A service opening in the side of a therapy robot's cart needs a cover that sits flush in the 3 mm plastic wall. The opening is 306 mm wide and 520 mm high with 10 mm corners. Behind it a 6 mm thick frame, which reaches 16 mm into the opening at the sides and 10 mm at top and bottom, is tapped M3; measured from the opening's lower right corner, seen from outside, the threads lie 8 and 298 mm to the left, at heights of 25, 182, 338 and 495 mm. Cleaned air, 2.5 litres a second, must leave through this cover from a duct 7 mm behind it, whose 92 x 62 mm mouth is centred 177 mm to the left and 38 mm up. Technicians remove the cover to reach the arm's bolts. 200 a year.

To sit flush and match the wall, the cover is cut from the same 3 mm flame-retardant ABS sheet. A CNC router cuts the outline, drills the holes and sinks those for the screws in one clamping, and no mould is needed. A laser would melt the edges, and drive poisonous and often corrosive fumes out of flame-retardant ABS. It measures 305 x 519 mm, which leaves an even gap of 0.5 mm all round.

Eight countersunk M3 screws hold it. Their countersinks are 1.7 mm deep, so 1.3 mm of straight hole remains below.

The vent is a patch of 111 round holes in staggered columns, spread a little wider than the duct. They shrink from 4.4 mm in the middle to 2.4 mm at the ends, small enough to keep fingers out. Together they open about 830 mm².

Left open, the 7 mm gap between duct and cover would measure about 1470 mm² along the top and both sides of the mouth, and much of the air would turn into the cart. So a strip of soft polyurethane foam, 10 mm thick and 8 mm wide, is stuck on the cover's back, just outside those three edges, where it is squeezed to 7 mm. It has to be soft, to give way over two screw heads that stand 4 mm proud beside the mouth, and not to bow the cover outward as a firm rubber foam would. Below, the frame leaves a slit of 1 mm, 92 mm² in all, through which some 0.3 l/s would still turn into the cart; adhesive tape from the frame's edge to the duct's floor closes it, and stays in place when the cover comes off. The strip cuts off the 27 outermost holes, and through the other 84, with 705 mm², the air leaves at about 3.5 m/s.

The part in build123d (millimetres):

```python
"""Cover of the service opening, with the air vent.

Seen from outside, x runs right and y up from the cover's middle, and its back lies on z = 0.
The constants named X and Z are places on the cart: X runs to the left and Z up, and the opening's lower right corner is at (32, 246).
A foam strip, 8 wide and 10 thick, is stuck on the back round the duct's mouth: outside x = -70, x = 22 and y = -191, and down to the frame's edge at y = -250.
"""

import math
from build123d import *

SHELL_T = 3
VENT_X, VENT_Z, VENT_PITCH, VENT_HOLES = 215, 284, (7, 8), (4.4, 4, 3.6, 3.2, 2.8, 2.6, 2.4, 2.4, 2.4)  # hole sizes from the middle outward
HATCH_X, HATCH_Z, HATCH_R, HATCH_GAP = (32, 338), (246, 766), 10, 0.5  # the opening's span on the cart, its corner radius, and the gap round the cover
HATCH_LIPS = (16, 10)
HATCH_SCREW_ZS = (271, 428, 584, 741)
CLEAR = {2: 2.4, 2.5: 2.9, 3: 3.4, 4: 4.5, 5: 5.5, 6: 6.6, 8: 9, 12: 13}  # clearance holes
SUNK = {2: 4.5, 3: 6.8, 4: 9}  # countersinks
FLIP = Rot(X=180)


def contour(corners):
    """The points of an outline. A corner's third number is a chamfer or, if negative, a radius; an arc is (its end, a point half way)."""
    path = []
    for k, (x, y, *edge) in enumerate(corners):
        if not edge or not edge[0]:
            path.append(((x, y), None))
            continue
        corner = Vector(x, y)
        back, on = ((Vector(*corners[n % len(corners)][:2]) - corner).normalized() for n in (k - 1, k + 1))
        half = math.acos(back.dot(on)) / 2
        leg = edge[0] if edge[0] > 0 else -edge[0] / math.tan(half)
        middle = corner - (back + on).normalized() * edge[0] * (1 / math.sin(half) - 1)
        path += [(tuple(corner + back * leg)[:2], None), (tuple(corner + on * leg)[:2], tuple(middle)[:2] if edge[0] < 0 else None)]
    return path


def outline(corners, plane=Plane.XZ):
    """A sketch through the corners; in the XZ plane it is the half section of a turned piece."""
    path = contour(corners)
    with BuildSketch(plane) as sketch:
        with BuildLine():
            for (start, _), (end, middle) in zip(path[-1:] + path, path):
                if math.dist(start, end) > 1e-6:
                    ThreePointArc(start, middle, end) if middle else Line(start, end)
        make_face()
    return sketch.sketch


def sink(places, screw, depth):
    """Clearance holes, countersunk for ISO 10642."""
    r, rim = CLEAR[screw] / 2, SUNK[screw] / 2
    cutter = turned([(0, -depth), (r, -depth), (r, r - rim), (rim + 1, 1), (0, 1)])
    with Locations(*places):
        add(cutter, mode=Mode.SUBTRACT)


def on_level(z, spots, below=False):
    return [Pos(x, y, z) * (FLIP if below else Pos()) for x, y in spots]


def turned(corners):
    with BuildPart() as piece:
        revolve(outline(corners), Axis.Z)
    return piece.part


def vent_holes():
    """(x, z, diameter) of a vent patch: staggered columns whose holes shrink toward the ends."""
    across, up = VENT_PITCH
    columns = range(1 - len(VENT_HOLES), len(VENT_HOLES))
    return [(VENT_X + c * across, VENT_Z + (row - 3 + c % 2 / 2) * up, VENT_HOLES[abs(c)]) for c in columns for row in range(7 - c % 2)]


HATCH_MID, HATCH_SIZE = [sum(span) / 2 for span in (HATCH_X, HATCH_Z)], [b - a for a, b in (HATCH_X, HATCH_Z)]


def on_hatch(x, z):
    return HATCH_MID[0] - x, z - HATCH_MID[1]


HATCH_SCREWS = [on_hatch(x, z) for x in (HATCH_X[0] + HATCH_LIPS[0] / 2, HATCH_X[1] - HATCH_LIPS[0] / 2) for z in HATCH_SCREW_ZS]


def plate(size, thickness, r=0, holes=()):
    """A flat blank about its middle; holes are (x, y, diameter)."""
    with BuildPart() as piece:
        with BuildSketch():
            RectangleRounded(*size, r) if r else Rectangle(*size)
            for x, y, d in holes:
                with Locations((x, y)):
                    Circle(d / 2, mode=Mode.SUBTRACT)
        extrude(amount=thickness)
    return piece.part


with BuildPart() as piece:
    add(plate([v - 2 * HATCH_GAP for v in HATCH_SIZE], SHELL_T, HATCH_R - HATCH_GAP, [(*on_hatch(x, z), d) for x, z, d in vent_holes()]))
    sink(on_level(SHELL_T, HATCH_SCREWS), 3, SHELL_T)

result = piece.part
```
